- Red right eye of a white toy robot dinosaur. It gives the face its stare; no lamp sits behind it.
- Seat in the head, which is white ABS: a flat-bottomed pocket, 1 mm deep.
- Corners of the pocket's floor, x toward the tail and y up, from the seat's origin: (-25, 7.3), (-8, 10.3), (16, 4), (25.5, -6.3), (1.5, -10.5).
- The pocket's walls flare by 0.5 mm up to the rim.
- A dimple 0.6 mm deep at the origin leaves room for a moulding mark.
- It must stay put when a child picks at it, and in a 750 mm fall.
- The factory can't paint. 100,000 a year.

Without paint, a red eye in a white head has to be its own piece. It is moulded in red ABS, which bonds well to the head with glue, and the dimple lets its gate sit on the hidden back.

The outline follows the pocket's floor with 0.1 mm of clearance all round, so the seat places it without a jig. The pocket's flare leaves a narrow groove at the rim for surplus glue.

The lens is solid and 2.1 mm thick. One millimetre lies in the pocket and 1.1 mm stands proud. Above the rim the edge slopes in by about 2.2 mm over 0.9 mm of height. This wide bevel catches the light like a cut stone and gives a fingernail little to pull on. The back is flat, for the largest glued area.

The model, in CadQuery:

```python
"""Eye right. It lies face down: z = 0 is at the pocket's rim, and z points into the head."""

import cadquery as cq

EYE = [(-25, 7.3), (-8, 10.3), (16, 4), (25.5, -6.3), (1.5, -10.5)]


def panel(points):
    return cq.Face.makeFromWires(cq.Wire.makePolygon(points, close=True))


def inset(points, by):
    """A clockwise polygon with every side moved inward."""
    corners = [cq.Vector(*p) for p in points]
    ends = corners[1:] + corners[:1]
    inward = [cq.Vector(0, 0, -1).cross(b - a).normalized() for a, b in zip(corners, ends)]
    out = []
    for k, corner in enumerate(corners):
        p, q = inward[k - 1], inward[k]
        moved = corner + (p + q) * (by / (1 + p.dot(q)))
        out.append((moved.x, moved.y))
    return out


def tiers(points, *levels):
    """A pad through levels (z, inset) of one outline."""
    rings = [[cq.Vector(*p, z) for p in inset(points, by)] for z, by in levels]
    walls = [panel([a[k - 1], a[k], b[k], b[k - 1]]) for a, b in zip(rings, rings[1:]) for k in range(len(points))]
    shell = cq.Shell.makeShell([panel(rings[0]), *walls, panel(rings[-1])])
    return cq.Workplane(obj=cq.Solid.makeSolid(shell))


right = True

lens = tiers(EYE, (-1, 0.1), (0.2, 0.15), (1.1, 2.4))
if right:
    lens = lens.mirror("XY")

result = lens
```
